Needed: the spring that keeps a stopper's lever down on its damper, and brings it back after a pallet rolling backward has folded it. Origin: the pivot axis, with the lever upright.

- Pivot pin 7.95 mm. The lever's two webs leave 8 mm between them.
- The lever's pocket has a sloping roof, from 7 mm forward and 19 up to 9 mm back and 0.5 down. The spring pushes against it.
- The fixed fork has a flat floor 9.5 mm below the pivot, reaching 7.7 mm forward.
- The lever rests leaning 30° forward, swings upright under each pallet, and can be folded to 98° forward by hand.
- Its weight pulls forward with up to 20 N·mm. At rest the damper's own return spring pushes it forward with 160 N·mm and must win.

One per stopper, 3,000 a year.

The torque at rest must lie between 20 and 160 N·mm. I use 1 mm spring wire, coiled 10.5 mm mean, with about 5.4 left-hand turns. The coil is 6.9 mm wide between the webs and clears the pin by 0.8 mm all round.

The rate is 206,000 × 0.049 / 185 = 55 N·mm per radian. Wound 50° more open than it sits, the spring gives 48 N·mm at rest and still 19 N·mm with the lever upright. Folded right down it is turned 118° and gives 113 N·mm. The wire then sees 32 × 113 / π = 1,150 MPa, which music wire of this size bears.

One leg, about 10 mm long, stands on the fork's floor 7 mm forward of the pivot. The other, 15 mm long, lies along the pocket's roof. Neither needs a hook or hole, so the spring goes in with the lever.

The model, in build123d:

```python
"""Torsion spring, drawn as it sits with the lever at rest, leaning 30 degrees forward; unloaded, its legs stand 50 degrees more open.
The pivot axis is Z, with +X to the back and +Y up."""

from math import acos, atan2, cos, degrees, hypot, radians, sin
from build123d import *

PIVOT_H = 33
SLOT_Z = 23.5
LEAN = 30
BRIDGE_Z = (19, 24)
SPRING_ROOF = [(-7, BRIDGE_Z[0]), (9, -0.5)]
COIL_R = 5.25
COIL_WIRE = 1
COIL_PITCH = 1.1
COIL_TURNS = 5
COIL_LEG = 15


def polar(r, angle, about=(0, 0)):
    return about[0] + r * cos(radians(angle)), about[1] + r * sin(radians(angle))


COIL_FOOT = (-7, SLOT_Z - PIVOT_H + 0.45)
COIL_FOOT_L = (hypot(*COIL_FOOT) ** 2 - COIL_R ** 2) ** 0.5
COIL_FROM = degrees(atan2(COIL_FOOT[1], COIL_FOOT[0]) + atan2(COIL_FOOT_L, COIL_R))
ROOF_NORMAL = degrees(atan2(SPRING_ROOF[1][0] - SPRING_ROOF[0][0], SPRING_ROOF[0][1] - SPRING_ROOF[1][1]))
ROOF_GAP = sum(a * b for a, b in zip(SPRING_ROOF[0], polar(1, ROOF_NORMAL))) - COIL_WIRE / 2
COIL_TO = LEAN + ROOF_NORMAL + degrees(acos(ROOF_GAP / hypot(COIL_R, COIL_LEG)) - atan2(COIL_LEG, COIL_R))
COIL_SWEEP = 360 * COIL_TURNS + COIL_TO - COIL_FROM
COIL_H = COIL_PITCH * COIL_SWEEP / 360
COIL_TIP = polar(COIL_LEG, COIL_TO + 90, polar(COIL_R, COIL_TO))

with BuildPart() as part:
    with BuildLine() as path:
        coil = Rot(Z=COIL_TO) * Helix(COIL_PITCH, COIL_H, COIL_R, center=(0, 0, -COIL_H / 2), lefthand=True, mode=Mode.PRIVATE).edge()
        leg = Line((*COIL_TIP, -COIL_H / 2), coil @ 0)
        add([coil.trim(k / 12, (k + 1) / 12) for k in range(12)])
        Line(coil @ 1, (*COIL_FOOT, COIL_H / 2))
    with BuildSketch(Plane(leg @ 0, z_dir=leg % 0)):
        Circle(COIL_WIRE / 2)
    sweep(path=path.wire(), transition=Transition.TRANSFORMED)

result = part.part
```
